Flange for a flooded instrument well in a survey boat. One shape should serve both ends of the well's tube; 400 a year.

- Datum: the ring's mounting face.
- Tube: ABS, 240 mm bore, 245 mm outside, bonded in, its end 2 mm behind the face.
- Lower end: the face is bonded to a 2.5 mm hull skin with a 243.4 mm opening, which should centre it.
- Upper end: the face carries a 3 mm sponge seal under a removable lid. The lid must stop 2 mm above the face.
- Covers at both ends are 270 mm across, with eight M4 screws on a 258 mm circle, first at 22.5°. They are undone often, and no screw may open a leak.
- The lid brings 350 N down on the upper ring.
- The 240 mm bore must stay clear.

Both ends need something that stands 2 mm proud of the face, and that makes one part possible. A 243 mm spigot, 2 mm high, centres the ring in the hull's opening below and stops the lid above, so the seal is squeezed from 3 to 2 mm.

The ring is milled from ABS sheet, which bonds to the tube as like to like. The tube enters a 245.4 mm seat, 8 mm deep, with 0.2 mm all round for glue. It ends against an inner lip, so the 350 N goes straight into the tube's end.

Threads in ABS would wear, so there are eight 5 mm holes for M4 inserts. They are 8 mm deep in the 10 mm body, and blind, so water can't pass along a screw. About 3.5 mm of wall stays on each side of them.

The part in OpenSCAD (millimetres):

```openscad
// Well ring.

$fn = 96;

WELL_BORE = 240;
WELL_WALL = 2.5;
WELL_D = 270;
WELL_RING_T = 10;
WELL_RING_BORE = WELL_BORE + 2 * WELL_WALL + 0.4;
WELL_SCREW_R = 129;
WELL_LIP = 2;
WELL_SPIGOT = 243;  // each ring stops on the tube's end; its spigot enters the hull's bottom, or is the lid's stop
WELL_SEAL = 2;
LEAD_IN = 0.4;
eps = 0.01;

bore = WELL_BORE / 2;
seat = WELL_RING_BORE / 2;
spigot = WELL_SPIGOT / 2;
foot = -WELL_RING_T;

// Places its children around a circle.
module ring(radius, angles, z = 0) {
    for (a = angles)
        rotate([0, 0, a]) translate([radius, 0, z]) children();
}

difference() {
    // corners are (radius, height)
    rotate_extrude($fn = 360)
        polygon([
            [bore, WELL_SEAL],
            [bore, -WELL_LIP],
            [seat, -WELL_LIP],
            [seat, foot + 2 * LEAD_IN],
            [seat + 2 * LEAD_IN, foot],
            [WELL_D / 2, foot],
            [WELL_D / 2, 0],
            [spigot, 0],
            [spigot, WELL_SEAL - LEAD_IN],
            [spigot - LEAD_IN, WELL_SEAL]
        ]);

    // blind screw holes, open at the top
    ring(WELL_SCREW_R, [for (k = [0:7]) 45 * (k + 0.5)], -(WELL_RING_T - 2))
        cylinder(r = 2.5, h = WELL_RING_T - 2 + eps);
}
```
